This is the lower half of a toy quadcopter's body, which carries the other pieces and stands on the floor; the upper half closes it 22 mm up. Heights run from the floor: four propeller axes stand 80 mm from the middle on the diagonals, and each has a 7 x 20 mm motor 7.23 mm inward, its end cap at 3.9 mm, in a carrier that rests at 20.2 mm and has 1.05 mm slots 1 mm outward, their floors 12.85 mm apart; under the carrier a guard's fork, 10.4 mm wide, slides in at 17.6 mm. The board's screws lie 13.8 mm to each side at 20 mm, the battery cover closes against the belly at 16 mm, a bump puts 8 N on a guard, motors reach about 65 °C, and 300,000 are needed yearly.

The frame has to locate four drives and still come out of a tool at this volume, so it is one ABS moulding, parted at the upper edge, with 0.9 mm walls.

Each motor hangs in a pod that reaches the floor and serves as a foot. Windows 3.4 mm wide and 9 mm high on both sides let air past the motor, and a post that ends 0.3 mm under the end cap keeps the motor from sinking in a hard landing.

Two stepped ribs in each arm do two jobs. Up to 20.2 mm they stand 10.6 mm apart and guide the guard's fork with 0.1 mm at each side. Above that they stand 13 mm apart and enter the carrier's slots; being about 0.9 mm thick, they leave just over 0.1 mm of play. The step between is the carrier's seat.

Posts carry the board, and round pads with recesses take the heads of the body's screws from below.

The part in build123d (millimetres):

```python
"""Lower frame."""

from functools import cache
from math import cos, hypot, pi, radians, sin, tan
from build123d import *

REACH = 80  # middle to propeller axis
ARMS = (225, 315, 45, 135)  # front right, front left, rear left, rear right
SEAM, DRAFT = 22, 1.5
WALL = 0.9
RIM, LIP_H, LIP_PLAY = 0.4, 0.8, 0.1  # a stepped seam: the shell's lip lies inside the frame's rim
BELLY, ARM_BOTTOM = 16, 16.5
CANOPY = [(-38, 7, 2.9, (4.2, 2.6), (5.6, 2), (6.5, 1.1)),
          (-33, 10, 5.4, (5.5, 5), (7.8, 3.2), (9.4, 1.6)),
          (-26, 14.5, 8.6, (6.9, 7.7), (10.8, 4.7), (13.5, 2.2)),
          (-14, 18.5, 13, (8.3, 11.7), (13, 8), (16.9, 4)),
          (-1, 19.3, 15.7, (8.2, 14.3), (12.9, 11.3), (17.1, 6)),
          (11, 20, 15.4, (6.7, 14.2), (11.8, 12.6), (17.2, 7)),
          (20, 18.5, 13.8, (5.2, 12.9), (10.5, 13.2), (16, 7.8)),
          (28, 12.8, 12.2, (4.1, 11.6), (9, 13.7), (11.7, 9.8)),
          (36, 10.2, 11.1, (3.3, 10.7), (7.8, 14.4), (9.6, 11.6)),
          (42.5, 8.8, 10.3, (2.8, 10.1), (6.6, 13.9), (8.3, 12.4))]
ARM = [(-67, 12, 1.8, 10.6), (-57, 8.6, 0.8, 8.2), (-47, 6.7, 0.6, 6.8), (-33, 5.3, 0.8, 5.7), (-20, 4.4, 1.4, 5.4),
       (-16, 5.1, 2.1, 5.5), (-11.5, 6.9, 4.4, 5.7), (-7, 8.5, 6.4, 5.8), (-2.5, 9.2, 7.5, 5.8), (2, 9, 7.4, 5.6), (6, 7.6, 5.9, 5.1),
       (9, 5.3, 3.6, 4.7), (11.2, 2.8, 1.1, 4.3)]
ARM_KINKS = (4, 10)
POD = [(0, -13.2, 0.5, 5.3, 0), (5, -14.1, 1.6, 6, 0.03), (10, -15.1, 2.7, 6.8, 0.08), (14, -16.9, 3.5, 7.4, 0.22), (18, -20.3, 4.2, 7.5, 0.45)]
WINDOW_X, WINDOW_W, WINDOW_Z = -4.3, 3.4, (4.5, 13.5)  # each pod has a second window on its far side
NOSE_LEAN, LENS_Z, LENS_D, LENS_RECESS_D = 12, 17.2, 8.8, 6.4
CHEEK_GAP, CHEEK_LONG = 6, 10  # the frame's walls are thicker at each arm's neck
MOUTH_X, MOUTH_FLOOR = 5.8, 17.6  # each arm is open at its end for the guard's foot
KEY_X, KEY_Y, KEY_T = 1, 6.5, 0.9  # two stepped ribs guide that foot, and seat and locate the motor carrier
LEAD_X = 3
LEAD_D = 1.2
LEAD_PINCH = 0.2
BAY_Y = (-28, 8.5)
HOOK_X, HOOK_W, HOOK_TOE = 7, 3, 1.3
COVER_SCREW_Y = 10.9
PILOT_D, CLEAR_D, BOSS_D, RECESS_D = 1.1, 1.6, 3.2, 3
ROOT_SCREW_X, CARRIER_SCREW_X, GUARD_SCREW_X = -50, -22, 8.5
PAD_D = RECESS_D + 2 * WALL
PAD_T = 1.1
ROOT_PAD_TOP = 19
PAD_TOP = 20.2
TAIL_X = -2.2
TAIL_Y = 35.2
TAIL_PAD_TOP = 26
MODULE = 0.4
GEAR_TEETH = 28
PINION_TEETH = 8
CENTRE_PLAY = 0.03
MOTOR_X = -(MODULE * (GEAR_TEETH + PINION_TEETH) / 2 + CENTRE_PLAY)
MOTOR_LONG = 20
MOTOR_FACE = 23.5
MOTOR_CAP = MOTOR_FACE - MOTOR_LONG + 0.4  # its end cap lies inside the can's rim
FORK_W = 10.4
FOOT_PLAY = 0.1
BOARD_Z = 20
BOARD_SCREW_X = 13.8
LAMP_D = 3
LAMP_Y = -32.4
REST_Y, REST_LONG = -14, 10  # the board also rests on this rib, and on the boss of the cover's screw
ARM_PLACES = [Rot(0, 0, a) * Pos(REACH, 0, 0) for a in ARMS]
PADS = [place * Pos(x, 0, z) for x, z in ((CARRIER_SCREW_X, PAD_TOP), (ROOT_SCREW_X, ROOT_PAD_TOP)) for place in ARM_PLACES] + [Pos(TAIL_X, TAIL_Y, TAIL_PAD_TOP)]


def post(x, y, z0, z1, d, draft=0.0):
    """A round post or hole, d across at z0, that narrows toward z1 by its draft."""
    plane = Plane((x, y, z0), z_dir=(0, 0, z1 - z0))
    high = abs(z1 - z0)
    return Solid.make_cone(d / 2, d / 2 - high * tan(radians(draft)), high, plane) if draft else Solid.make_cylinder(d / 2, high, plane)


def block(x, y, z0, z1, long, wide, draft=DRAFT):
    """A rectangular rib or pocket, long x wide at z0, that narrows toward z1 by its draft."""
    less = 2 * abs(z1 - z0) * tan(radians(draft))
    return Solid.make_loft([Wire.make_rect(long - k, wide - k, Plane.XY.offset(z)).moved(Pos(x, y)) for z, k in ((z0, 0), (z1, less))], True)


def skin(rows, inset, side, bulges, leans, kinks=()):
    """A body along x over (side 1) or under (-1) the seam, lying inset inside its rows: x and a half section from the crown to the seam.
    bulges: how far each face between two creases swells. leans: the draft of each end. kinks: the rows at which it turns sharply."""
    rows = [(x, [Vector(*p) for p in points]) for x, points in rows]
    sections = []
    for i, (x, points) in enumerate(rows):
        (xa, before), (xb, after) = rows[max(i - 1, 0)], rows[min(i + 1, len(rows) - 1)]
        rates = [(b - a) / (xb - xa) for a, b in zip(before, after)]
        way, lean = (1, leans[0]) if i == 0 else (-1, leans[1]) if i == len(rows) - 1 else (0, 0)
        step = way * inset
        points = [p + rate * step for p, rate in zip(points, rates)]
        normals = [Vector(a.Y - b.Y, b.X - a.X).normalized() for a, b in zip(points, points[1:])]
        depths = [inset * hypot(1, n.dot(a + b) / 2) for n, a, b in zip(normals, rates, rates[1:])]
        faces = [(Vector(-normals[0].X, normals[0].Y), depths[0]), *zip(normals, depths)]
        inner = [points[0] - Vector(0, depths[0] / normals[0].Y)]
        for p, (m, d), (n, e) in zip(points[1:], faces[1:], faces[2:]):
            inner.append(p - Vector(d * n.Y - e * m.Y, e * m.X - d * n.X) / m.cross(n).Z)
        foot, down = points[-1] - normals[-1] * depths[-1], points[-1] - points[-2]
        inner.append(foot + down * ((-0.5 - inset - foot.Y) / down.Y))
        curves = [(a, (a + b) / 2 + n * (2 * k * (b - a).length), b) for a, b, n, k in zip(inner[1:], inner[2:], normals[1:], bulges)]
        flip = lambda p: Vector(-p.X, p.Y)
        crown = (flip(inner[1]), Vector(0, 2 * inner[0].Y - inner[1].Y), inner[1])
        curves = [*([flip(p) for p in c[::-1]] for c in curves[::-1]), crown, *curves, (inner[-1], flip(inner[-1]))]
        place = lambda p: Vector(x + step + way * tan(radians(lean)) * p.Y, p.X, SEAM + side * p.Y)
        sections.append(Wire([Edge.make_bezier(*map(place, c)) for c in curves]))
    ends = [0, *kinks, len(rows) - 1]
    first, *rest = [Solid.make_loft(sections[a:b + 1]) for a, b in zip(ends, ends[1:])]
    return first.fuse(*rest) if rest else first


def pod_body(inset):
    sections = []
    for i, (z, back, front, half, egg) in enumerate(POD):
        below, above = POD[max(i - 1, 0)], POD[min(i + 1, len(POD) - 1)]
        back, front = back + inset * hypot(1, (above[1] - below[1]) / (above[0] - below[0])), front - inset
        turns = [k * pi / 6 for k in range(12)]
        points = [((back + front) / 2 + (front - back) / 2 * cos(t), (half - inset) * sin(t) * (1 + egg * cos(t)), z + inset * (i in (0, len(POD) - 1))) for t in turns]
        sections.append(Wire([Edge.make_spline([Vector(p) for p in points], periodic=True, parameters=list(range(13)))]))
    return Solid.make_loft(sections)


@cache
def lower_hull(inset):
    """The lower frame, solid, so far inside its outer face."""
    def trough(rows, deep):
        return [(x, [(0, deep), (wide - 1.9, deep), (wide - 0.35, deep - 1.5), (wide, 0)]) for x, wide, *_ in rows]

    arm = skin(trough(ARM, SEAM - ARM_BOTTOM), inset, -1, (0.17, 0), (0, 4), ARM_KINKS) + pod_body(inset)
    nose = Plane((0, CANOPY[0][0], SEAM), x_dir=(1, 0, 0), z_dir=(0, cos(radians(NOSE_LEAN)), sin(radians(NOSE_LEAN))))
    with BuildPart() as hull:
        add(skin(trough([(CANOPY[0][0] - 0.5, CANOPY[0][1] - 0.3), *CANOPY[1:]], SEAM - BELLY), inset, -1, (0.17, 0), (0, 4)), rotation=(0, 0, 90))
        with BuildSketch(Plane((0, BAY_Y[0] - 0.3 - inset, LENS_Z), x_dir=(1, 0, 0), z_dir=(0, 1, -tan(radians(DRAFT))))):  # chin
            Circle(LENS_D / 2 + 0.5 - inset)
        extrude(amount=12, dir=(0, -1, 0))
        split(bisect_by=nose.offset(inset))
        with Locations(*ARM_PLACES):
            add(arm)
    return hull.part


def seam_step(inset, deep):
    """What lies so far inside the frame's outer face, from the seam down."""
    outline = lower_hull(inset) & Face.make_rect(3 * REACH, 3 * REACH, Plane.XY.offset(SEAM - LIP_H / 2))
    return Solid.extrude(Pos(0, 0, LIP_H / 2) * outline.face(), (0, 0, -deep))


def frame_notches():
    """What is open to the seam: the mouths for the guards, and the notch for the power leads."""
    mouths = [place * block(MOUTH_X + 5, 0, MOUTH_FLOOR, SEAM + 1, 10, 20, -3) for place in ARM_PLACES]
    return [*mouths, block(LEAD_X, CANOPY[-1][0], SEAM - LEAD_D + LEAD_PINCH, SEAM + 1, 2 * LEAD_D + 0.2, 4, -3)]


def pod_windows():
    return [place * block(WINDOW_X, 0, *WINDOW_Z, WINDOW_W, 20, 0) for place in ARM_PLACES]


def lamp_seat():
    return Solid.make_cylinder((LAMP_D + 0.1) / 2, 8, Plane.XZ.shift_origin((0, 0, LENS_Z)).offset(-LAMP_Y))


def lens_plane(depth):
    """The leaning face of the nose, about the lens, so far back."""
    lean = radians(NOSE_LEAN)
    return Plane((0, CANOPY[0][0] + (SEAM - LENS_Z) * tan(lean) + depth, LENS_Z), x_dir=(1, 0, 0), z_dir=(0, cos(lean), sin(lean)))


with BuildPart() as ribs:
    for side in (-1, 1):
        with Locations(*ARM_PLACES):
            add(block(CARRIER_SCREW_X, side * (CHEEK_GAP / 2 + 2), ARM_BOTTOM, SEAM, CHEEK_LONG, 4))
            add([block(KEY_X, side * (y + 2), z, BELLY - 2, KEY_T, 4, -0.5) for y, z in ((FORK_W / 2 + FOOT_PLAY, PAD_TOP), (KEY_Y, SEAM))])
    with Locations(*ARM_PLACES):
        add([block(GUARD_SCREW_X, 0, ARM_BOTTOM, MOUTH_FLOOR, 9, 20), block(CARRIER_SCREW_X, 0, ARM_BOTTOM, PAD_TOP - 1.6, RECESS_D + WALL, 10)])
    add(block(0, LAMP_Y - 2.2, LENS_Z - LENS_D / 2, LENS_Z, LAMP_D + 2.2, 4.5, 1))  # the LED's cradle
    add(lower_hull(WALL / 2), mode=Mode.INTERSECT)
with BuildPart() as frame:
    add(lower_hull(0))
    split(bisect_by=Plane.XY.offset(SEAM), keep=Keep.BOTTOM)
    add(lower_hull(WALL), mode=Mode.SUBTRACT)
    add(ribs.part)
    add(seam_step(RIM, LIP_H + LIP_PLAY), mode=Mode.SUBTRACT)
    add([post(pad.position.X, pad.position.Y, pad.position.Z, ARM_BOTTOM + 0.2, PAD_D, -0.5) for pad in PADS])
    add([place * post(MOTOR_X, 0, WALL / 2, MOTOR_CAP - 0.3, 2.2, 2) for place in ARM_PLACES])  # keeps the motor from sinking
    posts = [(-BOARD_SCREW_X, 0), (BOARD_SCREW_X, 0), (0, COVER_SCREW_Y)]
    add([*(post(*at, BELLY + WALL / 2, BOARD_Z, BOSS_D, DRAFT) for at in posts), block(0, REST_Y, BOARD_Z, BELLY + WALL / 2, REST_LONG, WALL, -0.5)])
    add([*frame_notches(), *pod_windows()], mode=Mode.SUBTRACT)
    with Locations(*PADS):
        add(post(0, 0, -PAD_T, BELLY - TAIL_PAD_TOP - 1, RECESS_D, -0.5) + post(0, 0, -2 * PAD_T, 0, CLEAR_D), mode=Mode.SUBTRACT)
    add([*(place * post(GUARD_SCREW_X, 0, BELLY, SEAM, CLEAR_D) for place in ARM_PLACES), *(post(*at, BELLY - 1, SEAM, PILOT_D) for at in posts)], mode=Mode.SUBTRACT)
    with BuildSketch(Plane.XY.offset(BELLY)):  # slots for the cover's hooks
        with Locations([(side * HOOK_X, BAY_Y[0] - 0.1) for side in (-1, 1)]):
            Rectangle(HOOK_W + 0.3, HOOK_TOE + WALL + 0.3, align=(Align.CENTER, Align.MIN))
    extrude(amount=2, both=True, mode=Mode.SUBTRACT)
    with BuildSketch(lens_plane(0.3)):  # dummy lens
        Circle(LENS_D / 2)
    extrude(amount=-1, dir=(0, 1, 0))
    with BuildSketch(lens_plane(0)):
        Circle(LENS_RECESS_D / 2)
    extrude(amount=-2, dir=(0, 1, 0), mode=Mode.SUBTRACT)
    add(lamp_seat(), mode=Mode.SUBTRACT)

result = frame.part
```
